Eight of these plates, stacked, form the core of a small brushless fan motor. The magnet turns round the outside. All sizes are from the motor's axis, in mm.

- Seat: a plastic tube, Ø9.4; the stack is glued on.
- Magnet: bore Ø29.68, four poles, turning anticlockwise seen from above at about 900 rpm. It must never touch the core.
- Four coils, one to a pole, each between r 6.8 and 11.2 and 1.8 thick, with 0.75 of insulation on both sides of the steel.
- Wire must enter between neighbouring poles.
- The motor must start by itself from wherever it stops.
- The field alternates at about 30 Hz, and losses should be small.
- 800,000 a year.

The reversing field would drive eddy currents through a solid core, so I use insulated electrical steel, M400-50A, 0.5 mm thick. A compound die cuts bore and outline in one stroke, which keeps the gap to the magnet even.

The plate is 28.6 mm across, 0.54 mm clear of the magnet. Its bore of 9.52 mm leaves 0.06 mm all round for glue. Teeth 3.2 mm wide carry the coils and end in shoes 1.7 mm thick. Gaps of 2.5 mm between the shoes let the wire in.

A symmetrical core could let the rotor rest where neither phase turns it. Each shoe is therefore cut back by 0.5 mm at one end, fading out over 3.5 mm. The gap narrows anticlockwise, so the rotor parks past the dead point.

Outline corners are rounded to 0.3 mm to spare the die.

CAD program (CadQuery, mm):

```python
"""Lamination."""

import cadquery as cq

POLES = 4
TUBE_D = 9.4
STATOR_D = 28.6
PLATE_T = 0.5
YOKE_D, TOOTH_W, SHOE_T, SHOE_GAP, SHOE_RELIEF = 12.6, 3.2, 1.7, 2.5, 0.4
GLUE = 0.12

r = STATOR_D / 2

# ring for the shoes, turned so that its seam falls in a winding slot
plate = (
    cq.Workplane("XY")
    .circle(r)
    .circle(r - SHOE_T)
    .extrude(PLATE_T)
    .rotate((0, 0, 0), (0, 0, 1), 45)
)

# winding slots; the air gap narrows anticlockwise along each shoe, so the rotor parks past dead centre
slot = (
    cq.Workplane("XY")
    .box(3 * SHOE_T, SHOE_GAP, PLATE_T, centered=(True, True, False))
    .translate((r, 0, 0))
)
relief = (
    cq.Workplane("XY")
    .polyline([(1, 0), (1, 5), (-0.8, 5), (-SHOE_RELIEF - 0.1, 0)])
    .close()
    .extrude(PLATE_T)
    .translate((r, 0, 0))
)
for i in range(POLES):
    angle = 45 + i * 360 / POLES
    plate = plate.cut(slot.rotate((0, 0, 0), (0, 0, 1), angle))
    plate = plate.cut(relief.rotate((0, 0, 0), (0, 0, 1), angle))

# yoke and teeth, each bar making two opposite teeth
bar = cq.Workplane("XY").box(
    STATOR_D - SHOE_T, TOOTH_W, PLATE_T, centered=(True, True, False)
)
yoke = (
    cq.Workplane("XY")
    .circle(YOKE_D / 2)
    .extrude(PLATE_T)
    .union(bar)
    .union(bar.rotate((0, 0, 0), (0, 0, 1), 90))
)

lamination = plate.union(yoke).edges("|Z").fillet(0.3)
lamination = lamination.cut(
    cq.Workplane("XY").circle((TUBE_D + GLUE) / 2).extrude(PLATE_T)
)

result = lamination
```
